- Purpose: carry a 2 kg tool beside the lower rail of an underwater vehicle.
- Datum: the rear one of two M6 screws, on the inner face of the side plate. The second is 58.5 mm ahead at the same height.
- Both screws come through the plate and stand 20.7 mm proud of its inner face.
- The plate's flat face reaches 10 mm above the screws' line. A slot begins 11.5 mm below it.
- The tool is held from above by an M6 x 16 screw, 53.5 mm ahead of the datum and 57 mm inboard. It passes a 3 mm washer, 40 mm across, that needs full support.
- Load: the tool's weight, three times over when the vehicle is lifted.
- Sea water; 100 a year.

Three times 2 kg is 59 N, and at 57 mm from the plate it makes 3.4 N m. That is little enough for polyethylene, which doesn't corrode and weighs nothing in the sea. The shelf is routed from 12.7 mm HDPE sheet. At that thickness it bears on the plate 6.35 mm above and below the screws, clear of the slot and of the rounded edge.

The screws enter the shelf's edge, in M6 threads 24 mm deep. Prying about the lower edge, they pull with 3.4 N m / 6.35 mm = 530 N, nearly all of it on the front screw's 20.7 mm of thread. The root, 94 mm wide, bends at only 1.3 MPa.

From there the outline narrows toward the tool, and keeps about 5 mm of sheet beyond the 40 mm washer on its sloping side. The tool's screw has its own M6 thread through the full thickness. There are two further 3.4 mm holes near the root.

The part in CadQuery (millimetres):

```python
"""Tool shelf. The datum, the rear screw on the plate's inner face, is at (143.5, 0, 0); x runs ahead, y inboard from the plate and z up from mid-thickness."""

import cadquery as cq

PITCH = {2: 0.4, 2.5: 0.45, 3: 0.5, 4: 0.7, 5: 0.8, 6: 1, 8: 1.25}
CLEAR = {2: 2.2, 2.5: 2.7, 3: 3.4, 4: 4.5, 5: 5.5, 6: 6.6, 8: 9}
SHEET = 12.7
RAIL_X0, RAIL_PITCH = -227, 19.5
RAIL_ROW = [(RAIL_X0 + RAIL_PITCH * k, 60) for k in range(25)]
TOOL_SHELF = [(128, 0), (222, 0), (218, 82, 12), (188, 84, 14), (134, 29, 10)]  # from the starboard plate
TOOL_SCREWS, TOOL_STUD, TOOL_HOLES = (RAIL_ROW[19], RAIL_ROW[22]), (197, 57), [(178, 22), (214, 22)]


def outline(corners, thickness):
    """A plate about mid-thickness through (u, v) or (u, v, corner radius)."""
    plate = cq.Workplane("XY").polyline([c[:2] for c in corners]).close().extrude(thickness / 2, both=True)
    for c in corners:
        if len(c) > 2:
            plate = plate.edges("|Z").edges(cq.selectors.NearestToPointSelector((c[0], c[1], 0))).fillet(c[2])
    return plate


def tapped(body, plane, points, d, depth, pitch=None):
    """Blind threads, and the tap drill's holes two pitches beyond them."""
    pitch = pitch or PITCH[d]
    body = body.copyWorkplane(plane).pushPoints(points).circle(d / 2).cutBlind(-depth)
    drill = round(d - pitch + 0.01, 1)
    return body.copyWorkplane(plane).pushPoints(points).circle(drill / 2).cutBlind(-(depth + 2 * pitch))


shelf = (
    outline(TOOL_SHELF, SHEET)
    .copyWorkplane(cq.Workplane("XY", origin=(0, 0, SHEET / 2)))
    .pushPoints([TOOL_STUD])
    .hole(6)
    .copyWorkplane(cq.Workplane("XY", origin=(0, 0, SHEET / 2)))
    .pushPoints(TOOL_HOLES)
    .hole(CLEAR[3])
)
shelf = tapped(shelf, cq.Workplane("XZ"), [(x, 0) for x, _ in TOOL_SCREWS], 6, 24)

result = shelf
```
